Three of these hold the end plate of a spring-closed brake at a fixed distance from the brake body. An M3 screw runs through each, from the plate into the body. Between the two lie an armature of 3.8 mm and a lined disc of 4.5 mm, and 0.2 mm of free travel must remain, with nothing shimmed.

The armature slides along the spacers on three notches 6.4 mm wide, at radius 37.5 mm, and leans on them when the brake holds. At the most the brake can hold, 12.2 N m, half of that comes through the armature and half through the end plate. The springs also push the plate away from the body with 540 N. 30,000 a year.

The length does the work: 3.8 + 4.5 + 0.2 = 8.5 mm. Each spacer is parted from free-cutting bar and then faced to that length, because a parted face is neither flat nor close enough for a 0.2 mm gap.

The outside is 6 mm, which leaves the notch 0.2 mm a side to slide. The 3.3 mm bore clears the screw and keeps a wall of 1.35 mm.

Armature and end plate bring 6.1 N m each, which together make 108 N at the foot of each spacer, at radius 37.5 mm. Friction under the clamped spacer carries it: at 0.15 that takes 720 N. The springs pull 180 N off the clamping, so each screw has to be tightened to 900 N or more. Chamfers of 0.3 mm on the outer edges keep burrs off the seating faces and out of the notches.

The model, in CadQuery:

```python
"""Brake spacer."""

import cadquery as cq

FRAME_END_Y = 151.5
PAD_H = 5.5
BRAKE_L = 24
BRAKE_BACK_Y = FRAME_END_Y - PAD_H
BRAKE_FACE_Y = BRAKE_BACK_Y - BRAKE_L
BRAKE_GAP = 0.2
ARMATURE_T = 3.8
END_PLATE_T = 2.8
DISC_T = 1.5
LINING_T = 1.5
SPACER_D = 6
SPACER_BORE = 3.3
ARMATURE_Y = BRAKE_FACE_Y - BRAKE_GAP - ARMATURE_T
DISC_Y = ARMATURE_Y - LINING_T - DISC_T
END_PLATE_Y = DISC_Y - LINING_T - END_PLATE_T
SPACER_L = BRAKE_FACE_Y - END_PLATE_Y - END_PLATE_T


def make_brake_spacer():
    return (
        cq.Workplane("XY")
        .circle(SPACER_D / 2)
        .extrude(SPACER_L)
        .edges("%CIRCLE")
        .chamfer(0.3)
        .faces(">Z")
        .workplane()
        .hole(SPACER_BORE)
    )


result = make_brake_spacer()
```
